Research racks clamp to the top of a field robot with ordinary fittings for 1 inch (25.4 mm) T-slot profile, in two rows up to 350 mm long, and this part provides one row. It lies on a flat sheet-metal top that is 407 mm long between two folds and has three 6.6 mm holes in line under it, one at the middle and one 165 mm to each side, reached only from below. Half of a 27.2 kg payload, 133 N, may stand at its middle; it lives outdoors among wet grass and scratching clamps, at 120 pieces a year.

The fittings fix the outside at 25.4 mm square with a T-slot in every face, and that profile is sold by the length. I saw it from 6063-T6 and have it anodised; the anodising resists scratches and damp, and nothing needs machining.

The length is 406.4 mm. That is more than the rack rows need and puts the ends almost over the sheet's folds, where it is stiffest.

The slots have a 6.5 mm mouth under 2.2 mm lips and open to 14.3 mm inside. The lower slot takes T-nuts for screws from below, so the rail needs no holes and the other three slots stay free.

As a beam held only at its ends it sees 133 N x 406 mm / 4 = 13.5 N m. Even with a quarter of a solid bar's section modulus, 683 mm³, that is 20 MPa.

The part in build123d (millimetres):

```python
"""Payload rail."""

import math
from build123d import *

RAIL = 25.4
RAIL_L = 406.4
SLOT_MOUTH, SLOT_LIP, SLOT_W = 6.5, 2.2, 14.3
RAIL_CORE, RAIL_WEB, RAIL_HOLE, RAIL_CORNER = 8.8, 2.2, 5.2, 1.5
FLUTES, FLUTE_W, FLUTE_H = (5.6, 9), 1.6, 0.15  # two shallow grooves to each side of a slot
SIDES = (-1, 1)


def mirrored(half):
    """The points of a symmetric section, from those of its right half."""
    return [(-x, y) for x, y in half[::-1]] + list(half)


def rail_section():
    lip, floor, web = RAIL / 2 - SLOT_LIP, RAIL_CORE / 2, RAIL_WEB / math.sqrt(2)
    slot = [(floor - web, floor), (SLOT_W / 2, SLOT_W / 2 + web), (SLOT_W / 2, lip), (SLOT_MOUTH / 2, lip), (SLOT_MOUTH / 2, RAIL)]
    with BuildSketch() as section:
        RectangleRounded(RAIL, RAIL, RAIL_CORNER)
        with PolarLocations(0, 4):
            Polygon(*mirrored(slot), align=None, mode=Mode.SUBTRACT)
            with Locations(*[(s * x, RAIL / 2) for s in SIDES for x in FLUTES]):
                Polygon((-FLUTE_W / 2, 0), (0, -FLUTE_H), (FLUTE_W / 2, 0), align=None, mode=Mode.SUBTRACT)
        Circle(RAIL_HOLE / 2, mode=Mode.SUBTRACT)
    return section.sketch


with BuildPart() as rail:
    extrude(rail_section(), amount=RAIL_L / 2, both=True)

result = rail.part
```
